- Job: the vessel of a reusable centrifuge bottle. It holds 225 ml of liquid, which must be visible from outside.
- Datum: the rotor's cavity floor, z = 0.
- Rotor cavity: 61.8 mm bore, 100 mm deep, 11 mm corner radius. It backs wall and base.
- Stopper: a 34.5 mm spigot reaches 5 mm into the mouth. Its flange lands at z = 122. Its seal and land need a flat from 36 to 43.5 mm across.
- Screw cap: thread 46 x 3, one start, right hand, buttress, engaged from z = 109.5 to 117. Above z = 119 its bore is 44.5 mm. Its rim comes down to z = 104, with a 48 mm opening.
- Loads in the spin: liquid at up to 24 MPa; the closure presses 1.8 kN down on the lip and 3.9 kN sideways on the neck. By hand: 2.5 N m from the cap.
- Steam at 121 °C, freezer at -40 °C, alcohols, bleach.
- At most 65 g; 20,000 a year.

A thin free wall can't hold 24 MPa, so this is a shell that the cavity supports: 61.5 mm across, with an 11 mm heel to match the corner. Natural polypropylene copolymer bears steam and freezer and shows the liquid.

Extrusion blow moulding suits a hollow body with a narrower neck and needs only one mould at this volume. The wall is 2.5 mm, which makes about 55 g; another millimetre would break the mass limit. The base is pushed up by 1 mm, so that the bottle stands on a ring.

A 27 degree shoulder leads to a 44 mm neck and stays more than 3 mm clear of the cap's rim. At full speed 3.9 kN is too much for a free neck, so the rotor must carry the cap.

A 2.5 mm neck wall alone is too narrow for the stopper's seal. The lip therefore turns inward, 2 mm thick, and is faced and bored to 35 mm on a lathe, which leaves the spigot 0.25 mm a side. The flat runs from 36 to 43.6 mm.

The part in build123d (millimetres):

```python
"""Bottle. z = 0 is the standing ring."""

from math import radians, tan
from build123d import *

BODY_D = 61.5  # slides in the 61.8 cavity of a 250 ml rotor
HEIGHT = 122
WALL = 2.5  # even, from a programmed parison; an injection-blown bottle has a thicker neck and no base seam
HEEL_R = 11
FOOT_D = 34  # inner edge of the standing ring
PUSH_UP = 1  # so that it stands on a ring
SHOULDER_Z = 97
SHOULDER_ANGLE = 27
SHOULDER_R = 3  # the least that blows out
NECK_D = 44
NECK_R = 1
NECK_Z = SHOULDER_Z + (BODY_D - NECK_D) / 2 * tan(radians(SHOULDER_ANGLE))
MOUTH_D = 35
LIP_T = 2
LEAD_IN = 0.5
LIP_BREAK = 0.2  # outer edge
THREAD_D = 46  # the cap's is larger by the play; both are drawn at one size
PITCH = 3
TURNS = 2.5
THREAD_TOP = HEIGHT - 5  # the lip stands on a plain wall, which the cap's pocket hoops
THREAD_FOOT = THREAD_TOP - TURNS * PITCH
THREAD_DEPTH = (THREAD_D - NECK_D) / 2


def round_corners(sketch, *corners):
    """Rounds each corner, given as (x, y, radius)."""
    for x, y, radius in corners:
        fillet(sketch.vertices().sort_by_distance((x, y))[0], radius)


def bottle_blank():
    """The bottle's outside without its thread."""
    body, neck, foot = BODY_D / 2, NECK_D / 2, FOOT_D / 2
    with BuildPart() as blank:
        with BuildSketch(Plane.XZ) as half:
            with BuildLine():
                Polyline((foot, 0), (body, 0), (body, SHOULDER_Z), (neck, NECK_Z), (neck, HEIGHT), (0, HEIGHT), (0, PUSH_UP))
                TangentArc((0, PUSH_UP), (foot, 0), tangent=(1, 0))
            make_face()
            round_corners(half, (foot, 0, HEEL_R), (body, 0, HEEL_R), (body, SHOULDER_Z, SHOULDER_R), (neck, NECK_Z, NECK_R))
        revolve()
    return blank.part


def neck_thread():
    """The thread, plain at its major diameter, with a lead-in at each end; the blown wall is a little hollow behind it."""
    with BuildPart() as thread:
        with BuildSketch(Plane.XZ):
            Polygon((NECK_D / 2, THREAD_FOOT - THREAD_DEPTH), (THREAD_D / 2, THREAD_FOOT),
                    (THREAD_D / 2, THREAD_TOP), (NECK_D / 2, THREAD_TOP + THREAD_DEPTH), align=None)
        revolve()
    return thread.part


with BuildPart() as bottle:
    add(bottle_blank())
    offset(amount=-WALL, openings=bottle.faces().sort_by(Axis.Z)[-1])
    add(neck_thread())
    # Lip, with the mouth and its lead-in
    mouth, wall, under = MOUTH_D / 2, NECK_D / 2 - WALL, HEIGHT - LIP_T
    with BuildSketch(Plane.XZ):
        Polygon((mouth, under), (wall, under), (wall, HEIGHT), (mouth + LEAD_IN, HEIGHT), (mouth, HEIGHT - LEAD_IN), align=None)
    revolve()
    fillet(bottle.edges().sort_by_distance((wall, 0, under)).filter_by(GeomType.CIRCLE)[0], NECK_R)
    chamfer(bottle.edges().group_by(Axis.Z)[-1].sort_by(SortBy.LENGTH)[-1], LIP_BREAK)

result = bottle.part
```
